In a robot's hand, rotation has to turn a corner and go on to a spur gear. I need the shaft that does this, with its bevel teeth. All lengths z are from the point where the two bevel axes cross.

It meshes 1:1 at 90° with a straight bevel gear of module 4, 14 teeth and 10 face width. Two 17 × 35 × 10 ball bearings hold it, at z = 40 to 50 and 85 to 95, with a loose spacer between their inner rings. The spur gear has a bore of 15, fills z = 95 to 117 and takes a key 5 × 5 × 18. One end screw must clamp gear, rings and spacer together.

Everything goes in through a Ø65 bore. Torque is 12 N·m rated and 29 at peak, at up to 1,780 rpm, in grease. Backlash is set by shims elsewhere. Two per robot make 300 a year.

Teeth and shaft in one piece save a joint where there is no room for one: the first bearing starts only 12 mm behind the pitch circle's plane. I turn it from tempered 42CrMo4. The 14 teeth are milled and then induction-hardened alone, so the shaft stays tough and straight. Over the teeth it measures about Ø60.5 and passes the Ø65 bore.

A Ø22 collar ends at z = 40 and stops the first bearing. The seat for both bearings is ground to Ø17.012, a light press. Then follows Ø14.98 for the spur gear, with a keyseat 3 deep.

The shaft ends at z = 116.5, half a millimetre inside the gear, so the M6 end screw pulls the whole stack against the collar. Beside the keyseat a core of Ø12 remains; with the thread's hole in it, 29 N·m gives about 90 MPa.

The part in build123d (millimetres):

```python
"""Mitre gear shaft."""

import math
from functools import cache
from typing import NamedTuple
from build123d import *

X, Y, Z = Vector(1, 0, 0), Vector(0, 1, 0), Vector(0, 0, 1)
CUT = Mode.SUBTRACT
PITCH = {3: 0.5, 4: 0.7, 5: 0.8, 6: 1, 8: 1.25, 10: 1.5, 12: 1.75, 14: 1, 16: 2, 20: 2.5}
GRIP = 0.006


class Holes(NamedTuple):
    """Like holes in a face that looks along `face`. Spots are the other two coordinates at that level, or whole points if level is None."""
    face: Vector
    level: float
    spots: list
    d: float
    depth: float
    kind: str = "drill"  # or "tap", "ream"
    sunk: tuple = None  # counterbore: diameter, depth
    spare: float = 3  # pitches drilled past the thread
    pointed: bool = False
    edge: float = 0  # chamfer of the mouth

    @property
    def mouths(self):
        return [Vector(s) if self.level is None else point(self.face, self.level, *s) for s in self.spots]


def point(axis, level, u=0, v=0):
    return Vector(level, u, v) if axis.X else Vector(u, level, v) if axis.Y else Vector(u, v, level)


def polar(r, angle, centre=(0, 0)):
    return centre[0] + r * math.cos(math.radians(angle)), centre[1] + r * math.sin(math.radians(angle))


def oblong(us, vs, r=0):
    return [(us[0], vs[0], r), (us[1], vs[0], r), (us[1], vs[1], r), (us[0], vs[1], r)]


def centred(width, height, r=0, centre=(0, 0)):
    return oblong((centre[0] - width / 2, centre[0] + width / 2), (centre[1] - height / 2, centre[1] + height / 2), r)


def tapped(face, level, spots, size, depth):
    return Holes(face, level, spots, size, depth, "tap")


SPUR_BACKLASH = 0.08
SPLINE_MODULE = 1
MITRE_MODULE = 4
MITRE_BEARINGS = {6905: (36, 45), 6805: (73, 80), 6909: (50, 62), 6908: (94, 106)}  # from the gears' apex
TRAIN_Y = (103, 117)
CARTRIDGE_Y = 40
FORK_Y = 95
SPLINE_BACKLASH = 0.04
TRAIN_SEAT_D = 15
TRAIN_KEY = (5, 18)
TRAIN_KEY_Z = sum(TRAIN_Y) / 2 - 4.5
MITRE_ADDENDUM, MITRE_BACKLASH = 0.8 * MITRE_MODULE, 0.12  # of a mesh, as set by the shims
LARGE_STEM = MITRE_BEARINGS[6908][1]
MITRE_SHAFT = dict(teeth=14, face=10, hub=[(11, 33), (11, CARTRIDGE_Y), (8.5 + GRIP, CARTRIDGE_Y), (8.5 + GRIP, FORK_Y - 1), (8, FORK_Y - 0.5), (TRAIN_SEAT_D / 2 - 0.01, FORK_Y - 0.5), (TRAIN_SEAT_D / 2 - 0.01, TRAIN_Y[1] - 1),
                                           (TRAIN_SEAT_D / 2 - 0.5, TRAIN_Y[1] - 0.5), (0, TRAIN_Y[1] - 0.5), (0, 24)])
MITRE_SHAFT_HOLES = tapped(Z, TRAIN_Y[1] - 0.5, [(0, 0)], 6, 13)


def plane(axis, level):
    return Plane.YZ.offset(level) if axis.X else Plane.XZ.offset(-level) if axis.Y else Plane.XY.offset(level)


def outline(on, corners):
    """A polygon of (u, v) or (u, v, radius) corners."""
    corners = [c for c, before in zip(corners, [corners[-1], *corners]) if math.dist(c[:2], before[:2]) > 1e-6]
    with BuildSketch() as sketch:
        Polygon(*[c[:2] for c in corners], align=None)
        for radius in sorted({c[2] for c in corners if len(c) > 2 and c[2] > 0}):
            fillet([sketch.vertices().sort_by(lambda v, c=c: math.dist((v.X, v.Y), c[:2]))[0] for c in corners if c[2:] == (radius,)], radius)
    return on * sketch.sketch


def prism(axis, start, end, corners, mode=Mode.ADD):
    return extrude(outline(plane(axis, start), corners), abs(end - start), dir=axis * (end - start), mode=mode)


def turned(axis, profile, centre=(0, 0), mode=Mode.ADD, start=0, arc=360):
    """Revolves (radius, level) corners about an axis."""
    origin, out = point(axis, 0, *centre), point(axis, 0, *polar(1, start))
    return revolve(outline(Plane(origin, out, out.cross(axis)), profile), Axis(origin, -Y if axis.Y else axis), arc, mode=mode)


def drill(*patterns):
    cutters = []
    for holes in patterns:
        steps = [holes.sunk] * bool(holes.sunk) + [(holes.d, holes.depth)] + [(tap_drill(holes.d), holes.depth + holes.spare * PITCH[holes.d]) for _ in range(holes.kind == "tap")]
        tops, tip = [0] + [depth for _, depth in steps], 0.3 * holes.d if holes.d > 20 or holes.pointed else 0
        (mouth, _), *wall = [(d / 2, -z) for (d, depth), top in zip(steps, tops) for z in (top, depth)]
        cutter = turned(Z, [(0, 0), (mouth + holes.edge, 0), (mouth, -holes.edge), *wall, (0, -tops[-1] - tip)], mode=Mode.PRIVATE)
        cutters += [seat * cutter for seat in seats(holes)]
    if cutters:
        add(cutters, mode=CUT)


def tap_drill(size):
    return round(size - PITCH[size] + 0.001, 1)


def seats(holes, grip=0):
    """Where the screws of a pattern bear."""
    return [Plane(mouth + holes.face * grip, z_dir=holes.face).location for mouth in holes.mouths]


def half_tooth(module, teeth, r, backlash):
    """Half the angle of a 20 degree involute tooth at radius r; it gives half the backlash of its mesh."""
    pitch_r = module * teeth / 2
    base_r = pitch_r * math.cos(math.radians(20))
    at_pitch, here = math.radians(20), math.acos(min(base_r / r, 1))
    return math.degrees((math.pi * module - backlash) / 4 / pitch_r + math.tan(at_pitch) - at_pitch - math.tan(here) + here)


@cache
def gear_outline(module, teeth, backlash=SPUR_BACKLASH, addendum=1, dedendum=1.25):
    """An involute gear with a tooth on its x axis."""
    tip, root = module * (teeth / 2 + addendum), module * (teeth / 2 - dedendum)
    foot = max(root, module * teeth / 2 * math.cos(math.radians(20)))
    foot = root if foot - root < 0.1 * module else foot
    radii = (foot, (2 * foot + tip) / 3, tip)
    half = [half_tooth(module, teeth, r, backlash) for r in radii]
    with BuildLine() as tooth:
        for side in (-1, 1):
            ThreePointArc(*[polar(r, side * a) for r, a in zip(radii, half)])
            if foot > root:
                Line(polar(root, side * half[0]), polar(foot, side * half[0]))
        CenterArc((0, 0), tip, -half[2], 2 * half[2])
        CenterArc((0, 0), root, half[0], 360 / teeth - 2 * half[0])
    return Face(Wire([edge.rotate(Axis.Z, 360 * k / teeth) for k in range(teeth) for edge in tooth.edges()]))


def cut_spline_bore(teeth, start, end):
    extrude(Pos(0, 0, start) * spline_bore(teeth), end - start, dir=Z, mode=CUT)


def spline_bore(teeth):
    return gear_outline(SPLINE_MODULE, teeth, -SPLINE_BACKLASH, 1.2, 0.75)


def on_cone(distance, height, cone):
    """(radius, z) of a point that lies at a cone distance from the apex and `height` above the pitch cone, as measured at the heel."""
    return (distance + height * distance / cone) * math.sqrt(0.5), (distance - height * distance / cone) * math.sqrt(0.5)


def mitre_profile(mitre):
    cone = MITRE_MODULE * mitre["teeth"] * math.sqrt(0.5)
    toe, front, back = cone - mitre["face"], mitre["hub"][-1][1], mitre["hub"][0][1]
    return [(toe * math.sqrt(2) - front, front), on_cone(toe, MITRE_ADDENDUM, cone), on_cone(cone, MITRE_ADDENDUM, cone), (cone * math.sqrt(2) - back, back), *mitre["hub"]]


def mitre_gap(teeth):
    """One tooth gap at the heel, as a line from tip to tip: involute flanks on the back cone and a full round root."""
    cone, virtual = MITRE_MODULE * teeth * math.sqrt(0.5), teeth * math.sqrt(2)
    flank = [polar(cone + h, 180 / virtual - half_tooth(MITRE_MODULE, virtual, cone + h, MITRE_BACKLASH), (-cone, 0)) for h in (MITRE_ADDENDUM + 0.8, 0, -2.2)]
    with BuildLine() as gap:
        side = ThreePointArc(*flank)
        TangentArc(flank[2], (flank[2][0], -flank[2][1]), tangent=side % 1)
        ThreePointArc(*[(u, -v) for u, v in flank[::-1]])
    return Plane((cone * math.sqrt(0.5), 0, cone * math.sqrt(0.5)), (1, 0, -1), (1, 0, 1)) * Wire(gap.edges())


mitre = MITRE_SHAFT

sections = [scale(Face(mitre_gap(mitre["teeth"]).close()), factor, about=(0, 0, 0)) for factor in (0.6, 1.1)]
with BuildPart() as gap:
    loft(sections, ruled=True)
with BuildPart() as gear:
    turned(Z, mitre_profile(mitre))
    with PolarLocations(0, mitre["teeth"], 180 / mitre["teeth"]):
        add(gap.part, mode=CUT)
    if "spline" in mitre:
        cut_spline_bore(mitre["spline"], 0, LARGE_STEM + 1)
    else:
        prism(X, TRAIN_SEAT_D / 2 - 3, TRAIN_SEAT_D, centred(TRAIN_KEY[0], TRAIN_KEY[1], 2.45, (0, TRAIN_KEY_Z)), CUT)
        drill(MITRE_SHAFT_HOLES)

result = gear.part
```
